Runner under the plate carrier of a microplate washer. Millimetres, in the loading position: x from the rear, y from the left, z from the bench.

- Runs 135 along a round bar (y 128.5, z 91.5) in two bushes, 10 outside and 10 long, between stops at x 69.5 and 304.5.
- The carrier rests at z 95.5 on M3 (208, 110) and a 3 mm dowel (208, 117). Its fork, 14.15 wide, sits astride the runner at x 295 to 301, z 97.8; its ceiling elsewhere is z 98.5.
- A belt clamp hangs from z 85 on M3 (241, 115.5). The belt pulls up to 41 N at z 60.4.
- A lever, 22.5 x 9, pivots on M3 (232.5, 115.3) at z 89.5, 18 from its tip. It points rearward and left, 37 degrees off x, and swings -8 to +16. A 4.2 mm spring pushes it from behind. Its heel hangs to z 84 and meets a peg reaching z 86.5.
- Deck rims: z 82.5.
- Salt splashes; 1,500 a year.

Bar, carrier, belt and lever all meet in this piece, and their positions depend on each other. One milled block of aluminium 6061 holds them all.

The stops are 235 mm apart, so 135 mm of travel leaves a length of 100. With a bush at each end, 90 mm between centres, the belt's pull, 31 mm below the bar and 13 mm beside it, loads each with 41 x 34 / 90 = 15 N.

The long part is 14 mm wide, which gives the fork 0.15 mm of play and leaves 2 mm beside the reamed 10 mm bore. Its top at z 97.8 carries the fork and elsewhere stays 0.7 mm under the carrier's ceiling.

A wing to the left carries screw and dowel. Part of it is milled down to a 4.5 mm ledge for the lever's pivot and the belt clamp. Beside the ledge it is open right through, because the lever's heel hangs through it, to 1 mm below the underside, where it meets the peg. The wall behind the lever has a 7 mm deep spring pocket. Inside corners have a 3.5 mm radius for the cutter.

The part in build123d (millimetres):

```python
"""Slide."""

from collections import namedtuple
from build123d import *

DOWN = (0, 0, -1)
FRONT = (1, 0, 0)
RIGHT = (0, 1, 0)
CUT = Mode.SUBTRACT
THREAD_PITCH = {3: 0.5, 4: 0.7, 6: 1}
M3_CLEAR = 3.4
CARRIER_Z = (87.5, 97.5)
SKIN = 2
RAIL_Z = 100.5
CARRIER_SCREW = (208, 110)
CARRIER_DOWEL = (208, 117)
DOWEL_D = 3
BAR_Y = 128.5
BAR_Z = 91.5
SLIDE_X, SLIDE_HALF, SLIDE_Z, WING_X, WING_Y = (204, 304), 7, 85, 246, 105.5
WING_Z, SLIDE_TOP = CARRIER_Z[1] - SKIN, RAIL_Z - SKIN - 0.7
BUSH_D = 10
PUSHER_AT = (232.5, 115.3)
PUSHER_TURN = 37
PUSHER = Pos(PUSHER_AT) * Rot(0, 0, PUSHER_TURN)
LEDGE_X = -5
LEDGE_Z = 89.5
BACK_Y = 7
SPRING_X, SPRING_Y, SPRING_Z, SPRING_SEAT = -13, (2.5, 14), 90.5, 4.6
BELT_Y = 115.5
CLAMP_X = 241
Bore = namedtuple("Bore", "at along d depth tap ream flat", defaults=(0, 0, False))


def point(place, local=(0, 0, 0)):
    return list((place * Pos(local)).position)


def heading(place, local):
    return list(Vector(point(place, local)) - place.position)


def about(middle, size):
    return middle - size / 2, middle + size / 2


def block(x, y, z, r=0, taper=0):
    """A block between limits, x and y taken at z[0]. It narrows toward z[1], which may lie below."""
    with BuildPart() as solid:
        with BuildSketch():
            RectangleRounded(x[1] - x[0], y[1] - y[0], r) if r else Rectangle(x[1] - x[0], y[1] - y[0])
        extrude(amount=abs(z[1] - z[0]), taper=taper)
    return Location((sum(x) / 2, sum(y) / 2, z[0]), (180 * (z[1] < z[0]), 0, 0)) * solid.part


def drilled(bores):
    cuts = [(b, b.ream or b.d - bool(b.tap) * THREAD_PITCH.get(b.d, 0), b.depth) for b in bores] + [(b, b.d, b.tap) for b in bores if b.tap]
    return [Solid.make_cylinder(d / 2, depth, Plane(origin=b.at, z_dir=b.along)) for b, d, depth in cuts]


def sheet_taps(points, along, t, d=3):
    return [Bore(p, along, d, t, t) for p in points]


SLIDE_BORES = [Bore((SLIDE_X[0], BAR_Y, BAR_Z), FRONT, BUSH_D - 0.2, SLIDE_X[1] - SLIDE_X[0], ream=BUSH_D),
               Bore(point(PUSHER, (SPRING_X, BACK_Y, SPRING_Z)), heading(PUSHER, RIGHT), SPRING_SEAT, SPRING_Y[1] - BACK_Y),
               Bore((CLAMP_X, BELT_Y, LEDGE_Z), DOWN, M3_CLEAR, LEDGE_Z - SLIDE_Z), *sheet_taps([(*PUSHER_AT, LEDGE_Z)], DOWN, LEDGE_Z - SLIDE_Z),
               Bore((*CARRIER_SCREW, WING_Z), DOWN, 3, WING_Z - SLIDE_Z, 8), Bore((*CARRIER_DOWEL, WING_Z), DOWN, DOWEL_D - 0.2, WING_Z - SLIDE_Z, ream=DOWEL_D - 0.015)]

flank = BAR_Y - SLIDE_HALF
with BuildPart() as slide:
    add(block((SLIDE_X[0], WING_X), (WING_Y, flank), (SLIDE_Z, WING_Z)))
    with Locations(PUSHER):  # room for the pusher and its heel
        add([block((-40, 40), (-40, BACK_Y), (LEDGE_Z, WING_Z)), block((-40, LEDGE_X), (-40, BACK_Y), (SLIDE_Z, LEDGE_Z))], mode=CUT)
    add(block(SLIDE_X, about(BAR_Y, 2 * SLIDE_HALF), (SLIDE_Z, SLIDE_TOP)))
    chamfer(slide.edges().filter_by(Axis.Z).group_by(Axis.Y)[-1], 1)
    for corner in ((WING_X, flank, SLIDE_Z), point(PUSHER, (LEDGE_X, BACK_Y, SLIDE_Z)), point(PUSHER, (0, BACK_Y, WING_Z))):
        fillet(slide.edges().filter_by(Axis.Z).sort_by_distance(tuple(corner))[0], 3.5)
    add(drilled(SLIDE_BORES), mode=CUT)

result = slide.part
```
